An optical encoder sits behind a motor's rear bearing. This part carries its detector board, centred on the shaft. The board's tracks tolerate 0.3 mm of error.

Zero is the end face of a turned aluminium ring, 48 h8 outside with a 0.4 mm chamfer, 44 mm inside and 4 mm long, concentric with the shaft; rearward is plus. Bosses inside it have M3 threads at 20.3 mm radius, at 30°, 150° and 250°. The board must lie at +2. It is 1 mm thick, with a 1.55 mm hole at (-10, 10.4), a slot of the same width at (10, 10.4), and holes for 2.2 × 6.5 tapping screws at (±8.5, 17). Nine pin tails in a row 10.6 mm long at y = 19.8 stick 1.3 mm out of its underside. A dust ring, 49 mm outside, also stands at +2, centred; its moulding stub points to +y. A hub of 11.7 mm turns in the middle.

Room: 53 mm diameter, and 3.7 mm down beside the tapping screws. The aluminium reaches about 100 °C.

Centring is the real task, and at 100 °C it needs a plastic that stays stiff and keeps its size: PPS with 40% glass, injection moulded.

A skirt 2.5 mm long reaches over the aluminium ring. A plain moulded fit would have play, so the skirt is 48.5 mm inside and six small ribs stand in to 47.96. They crush as it is pushed on, and centre it. Some play can remain: if the ribs come out standing in only to 48.06 and the ring is at its smallest, 47.96, it is 0.1 mm. That is 0.05 mm off centre, which the tracks tolerate. Three clearance holes take the screws.

The plate is 2 mm thick, which puts the board at its level. Two moulded dowels of 1.5 mm place the board; one enters the round hole, the other the slot, so the pitch between them needn't be exact. The tapping screws need 5.5 mm of plastic, so bosses hang 3.6 mm below the plate.

A window of 12.4 by 3 mm clears the pin tails, and a 14 mm hole clears the hub. Outside, a rim 1 mm high and 49.3 mm inside centres the dust ring, with a 5 mm gap for its stub. The whole is 51.6 mm across.

The model, in CadQuery:

```python
"""Encoder base."""

import math
import cadquery as cq

MOULD_FILLET = 0.5
M3_CLEAR = 3.4
MOUNT_D = 48
BASE_T = 2
BASE_D = 51.6
BASE_HOLE_D = 14
SKIRT_H, RIM_H, RIM_GAP, SKIRT_PLAY, RIM_PLAY = 2.5, 1, 5, 0.5, 0.3
SKIRT_RIBS, SKIRT_RIB_D, SKIRT_GRIP = 6, 1.2, 0.04  # crush ribs centre the base
ENCODER_SCREW_R = 20.3
ENCODER_SCREW_ANGLES = (30, 150, 250)
DETECTOR_T = 1
DETECTOR_SCREWS = [(-8.5, 17), (8.5, 17)]
DOWEL_XY = (10, 10.4)
DOWEL_D = 1.5
TAPPING_PILOT_D = 1.8
TAPPING_BOSS_D, TAPPING_BOSS_H = 4.4, 3.6
RING_D = 49
HEADER_Y = 19.8
HEADER_WINDOW = (12.4, 3)


def tan(angle):
    return math.tan(math.radians(angle))


def polar(radius, angle):
    return radius * math.cos(math.radians(angle)), radius * math.sin(math.radians(angle))


def turned(points):
    """The solid of revolution about z of an outline of (radius, z)."""
    return cq.Workplane("XZ").polyline(points).close().revolve(360, (0, 0, 0), (0, 1, 0))


def pin(d, tip, root, lean):
    """A drafted pin or boss: d across at its tip, thicker toward its root."""
    return turned([(0, tip), (d / 2, tip), (d / 2 + abs(root - tip) * tan(lean), root), (0, root)])


def blended(d, tip, root, lean, blend):
    """A drafted boss that runs up into its wall with a fillet."""
    foot, sunk = d / 2 + (root - tip) * tan(lean), root + 0.1
    reach = blend * tan((90 - lean) / 2)  # from the corner to either end of the fillet
    dx, dz = polar(reach, 90 - lean)
    return (
        cq.Workplane("XZ")
        .moveTo(0, tip)
        .lineTo(d / 2, tip)
        .lineTo(foot - dx, root - dz)
        .tangentArcPoint((foot + reach, root), relative=False)
        .lineTo(foot + reach, sunk)
        .lineTo(0, sunk)
        .close()
        .revolve(360, (0, 0, 0), (0, 1, 0))
    )


def placed(part, points):
    """A copy of the part at each point of a workplane."""
    return points.eachpoint(lambda loc: part.val().moved(loc), useLocalCoordinates=True)


ENCODER_SCREWS = [polar(ENCODER_SCREW_R, a) for a in ENCODER_SCREW_ANGLES]
DOWELS = [(side * DOWEL_XY[0], DOWEL_XY[1]) for side in (-1, 1)]

r, skirt_r, rim_r = BASE_D / 2, (MOUNT_D + SKIRT_PLAY) / 2, (RING_D + RIM_PLAY) / 2
base = (
    cq.Workplane("XZ")
    .moveTo(BASE_HOLE_D / 2, 0)
    .lineTo(skirt_r - MOULD_FILLET, 0)
    .tangentArcPoint((skirt_r, -MOULD_FILLET), relative=False)
    .lineTo(skirt_r, 0.3 - SKIRT_H)
    .lineTo(skirt_r + 0.3, -SKIRT_H)
    .lineTo(r, -SKIRT_H)
    .lineTo(r - 0.1, BASE_T + RIM_H)
    .lineTo(rim_r + 0.3, BASE_T + RIM_H)
    .lineTo(rim_r, BASE_T + RIM_H - 0.3)
    .lineTo(rim_r, BASE_T)
    .lineTo(BASE_HOLE_D / 2 + 0.05, BASE_T)
    .close()
    .revolve(360, (0, 0, 0), (0, 1, 0))
)

rib = turned([(0, 0), (SKIRT_RIB_D / 2, 0), (SKIRT_RIB_D / 2, 0.8 - SKIRT_H), (0.2, 0.3 - SKIRT_H), (0, 0.3 - SKIRT_H)])
rib_r = (MOUNT_D - SKIRT_GRIP + SKIRT_RIB_D) / 2
base = base.union(placed(rib, cq.Workplane("XY").polarArray(rib_r, 0, 360, SKIRT_RIBS)))

dowel = turned([(0, 0), (DOWEL_D / 2, 0), (DOWEL_D / 2, DETECTOR_T - 0.1), (DOWEL_D / 2 - 0.3, DETECTOR_T + 0.2), (0, DETECTOR_T + 0.2)])
base = base.union(placed(dowel, cq.Workplane("XY", origin=(0, 0, BASE_T)).pushPoints(DOWELS)))

boss = blended(TAPPING_BOSS_D, -TAPPING_BOSS_H, 0, 1, MOULD_FILLET)
pilot = pin(TAPPING_PILOT_D, -TAPPING_BOSS_H, BASE_T, 0.5)
base = base.union(placed(boss, cq.Workplane("XY").pushPoints(DETECTOR_SCREWS)))
base = base.cut(placed(pilot, cq.Workplane("XY").pushPoints(DETECTOR_SCREWS)))

base = base.cut(placed(pin(M3_CLEAR, 0, BASE_T, 1), cq.Workplane("XY").pushPoints(ENCODER_SCREWS)))

window = cq.Sketch().rect(*HEADER_WINDOW).vertices().fillet(0.5)
base = base.cut(cq.Workplane("XY", origin=(0, HEADER_Y, 0)).placeSketch(window).extrude(BASE_T, taper=-1))

# a gap in the rim, for the dust ring's moulding stub
base = base.cut(cq.Workplane("XY", origin=(0, r, BASE_T)).box(RIM_GAP, RIM_GAP, RIM_H, centered=(True, True, False)))

result = base
```
